I need the only upright of a bench machine that coats glass sheets. It stands on a moving saddle with a flat top 152 mm wide and carries an overhanging arm. Measure from the column's lower front edge, above the saddle's middle: x to the right, y to the back.

- The arm's underside lies at z = 177 mm, its front at y = 0.
- A lift of 136 N hangs from the arm 269 mm to the left. If it is caught, its drive pulls with 140 N more.
- A syringe pump is bolted to the front at z = 73 mm. Its board, 90 x 60 mm, goes inside the column.
- A 14 mm bundle of cables enters from the right at y = 40.5, z = 31.5 mm and climbs into the arm.
- The hood lies against the right side at x = 75.5 mm. Elsewhere it leaves room to x = -75 and y = 73 mm.

Expect solvent vapour. We build 60 a year.

The worst moment from the lift is (136 + 140) x 0.269 = 74 N·m. I mill the column from 6061-T6 plate, 146.5 mm wide and 72 mm deep, and pocket it from behind to 15 mm front and side walls. That gives about 0.5 MPa (74,000 x 73 / 10 million mm⁴), so squareness and stiffness decide, not strength. Sole and top are therefore finished in one set-up, square to the front.

The foot is 20 mm thick and takes four M8 screws. The head is 25 mm, because the arm's M8 threads need core holes 19.5 mm deep. A round and a diamond pin locate each end; the diamond doesn't bind if the pin distance is slightly off.

The cables enter by a 20 mm hole in the right wall and leave by a groove in the back of the head, 24 x 14.5 mm. A second 20 mm hole, in front, passes the pump's leads. The board sits on four M3 threads in the front wall. The surface is anodised. That film insulates, so sole, top, pin holes and the two M4 earth threads in the front wall are masked, the threads with a bare seat 10 mm across.

The model, in CadQuery:

```python
"""Column."""

import math
import cadquery as cq

SHEET = 1.5
BED_Z = 235
RAIL_TOP = 30  # profile rail 20, square blocks
SADDLE = (152, 185, 40)
SADDLE_TOP = BED_Z + RAIL_TOP + SADDLE[2]
AXIS_X = 157
HOOD_Y = -26
HOOD_DEPTH = 147
HOOD_X = (-277.5, 234)
HOOD_SIDE_Y = 60
HOOD_SIDE_Z = 421
HOOD_GAP = 1.5
COLUMN_X, COLUMN_Y, COLUMN_DEPTH, COLUMN_WALL, COLUMN_FOOT = (86, HOOD_X[1] - SHEET), 42, 72, 15, 20
COLUMN_HEAD = 25
BEAM_Z = 482
BEAM_DEPTH = HOOD_Y + HOOD_DEPTH - SHEET - HOOD_GAP - COLUMN_Y
RISER_X = 145
GROOVE_W = 24
GROOVE_DEEP = 18.5
GROOVE_Y = COLUMN_Y + BEAM_DEPTH - GROOVE_DEEP
CHAIN_WAY, PUMP_WAY, WAY_D = (82.5, 336.5), (198, 365), 20  # holes into the column: y and z, x and z
COLUMN_DOWELS, BEAM_DOWELS = ((157, 50), (224, 98)), ((120, 50), (215, 95))  # each stands on a round and a diamond pin
PIN_HOLE_D = 6.02  # reamed; with the diamond pin it takes up 0.05 each way in the pins' distance
PIN_SHANK = 9
PUMP_BLOCK_Z = 378
PUMP_BOARD = (90, 60)
PUMP_BOARD_Z = 422
BOARD_INSET = 5
STUD_M = 4
PITCH = {4: 0.7, 8: 1.25}
TAP_DRILL = {4: 3.3, 8: 6.8}
DOWEL_D, REAM_STOCK, REAM_RUN_OUT, PIN_LEAD_IN = 6, 0.2, 0.6, 0.3
DOWEL_ROOM = 12
MILLED_R = 10.5  # the inside corner that suits the 20 mm end mill
CLEARANCE = {5: 5.5, 8: 9}
EARTH_DEEP = 10
BEAM_THREAD, HOOD_THREAD, TIE_THREAD = 17, 10, 8
COLUMN_AT = (AXIS_X, COLUMN_Y, SADDLE_TOP)


def drill(body, plane, points, d, depth):
    """Holes from a workplane; a negative depth runs against its normal."""
    return body.copyWorkplane(plane).pushPoints(points).circle(d / 2).cutBlind(depth)


def tap(body, plane, points, m, depth):
    """Tapped holes, with the core drilled two pitches deeper."""
    body = drill(body, plane, points, m, depth)
    return drill(body, plane, points, TAP_DRILL[m], depth + math.copysign(2 * PITCH[m], depth))


def ream(body, plane, points, d, depth):
    """Holes of H7; the drill goes a little deeper than the reamer."""
    body = drill(body, plane, points, d, depth)
    return drill(body, plane, points, d - REAM_STOCK, depth + math.copysign(REAM_RUN_OUT, depth))


(x0, x1), high = COLUMN_X, BEAM_Z - SADDLE_TOP

bottom = cq.Workplane("XY", origin=(0, 0, SADDLE_TOP))
foot = cq.Workplane("XY", origin=(0, 0, SADDLE_TOP + COLUMN_FOOT))
top = cq.Workplane("XY", origin=(0, 0, BEAM_Z))
front = cq.Workplane("XZ", origin=(0, COLUMN_Y, 0))
wall = cq.Workplane("XZ", origin=(0, COLUMN_Y + COLUMN_WALL, 0))
groove_floor = cq.Workplane("XZ", origin=(0, GROOVE_Y, 0))
left_wall = cq.Workplane("YZ", origin=(x0 + COLUMN_WALL, 0, 0))
right = cq.Workplane("YZ", origin=(x1, 0, 0))

column = cq.Workplane("XY", origin=(x0, COLUMN_Y, SADDLE_TOP)).box(x1 - x0, COLUMN_DEPTH, high, centered=False)
pocket = (
    cq.Workplane("XY", origin=(x0 + COLUMN_WALL, COLUMN_Y + COLUMN_WALL, SADDLE_TOP + COLUMN_FOOT))
    .box(x1 - x0 - 2 * COLUMN_WALL, COLUMN_DEPTH - COLUMN_WALL, high - COLUMN_FOOT - COLUMN_HEAD, centered=False)
    .edges("|Y")
    .fillet(MILLED_R)
)
groove = cq.Workplane("XY", origin=(RISER_X - GROOVE_W / 2, GROOVE_Y, SADDLE_TOP + high / 2)).box(
    GROOVE_W, COLUMN_Y + COLUMN_DEPTH - GROOVE_Y, high / 2, centered=False
)
column = column.cut(pocket)
column = drill(column, front, [PUMP_WAY], WAY_D, -COLUMN_WALL)
column = drill(column, right, [CHAIN_WAY], WAY_D, -2 * COLUMN_WALL)
column = column.cut(groove)

# Screws of the saddle, pump, beam, hood and pump board
column = drill(column, foot, [(AXIS_X + x, y) for x in (-38, 38) for y in (66, 99)], CLEARANCE[8], -COLUMN_FOOT)
column = drill(column, wall, [(AXIS_X + x, PUMP_BLOCK_Z) for x in (-8, 8)], CLEARANCE[5], COLUMN_WALL)
column = tap(column, top, [(x, y) for x in (100, 190) for y in (54, 84)], 8, -BEAM_THREAD)
column = tap(column, right, [(HOOD_SIDE_Y, HOOD_SIDE_Z)], 4, -HOOD_THREAD)
board_x, board_z = PUMP_BOARD[0] / 2 - BOARD_INSET, PUMP_BOARD[1] / 2 - BOARD_INSET
column = drill(
    column, wall, [(AXIS_X + x, PUMP_BOARD_Z + z) for x in (-board_x, board_x) for z in (-board_z, board_z)], 3, COLUMN_WALL
)

# Cable ties: foot, wall, riser and pump
column = drill(column, foot, [(182, CHAIN_WAY[0])], 4, -COLUMN_FOOT)
column = drill(column, left_wall, [(100, 378)], 4, -COLUMN_WALL)
column = tap(column, groove_floor, [(RISER_X, BEAM_Z - 10)], 4, TIE_THREAD)
column = tap(column, front, [(205, 420)], 4, -TIE_THREAD)

# Earth studs
column = drill(column, wall, [(120, 360)], STUD_M, COLUMN_WALL)
column = tap(column, front, [(104, 425)], STUD_M, -EARTH_DEEP)  # for the hood's earth lead

# Dowel holes with their lead-ins
column = ream(column, bottom, COLUMN_DOWELS, PIN_HOLE_D, DOWEL_ROOM)
column = column.faces("<Z").edges(cq.selectors.RadiusNthSelector(1)).chamfer(PIN_LEAD_IN)
column = ream(column, top, BEAM_DOWELS, DOWEL_D, -PIN_SHANK)
column = column.faces(">Z").edges(cq.selectors.RadiusNthSelector(0)).chamfer(PIN_LEAD_IN)

result = column.translate(tuple(-v for v in COLUMN_AT))
```
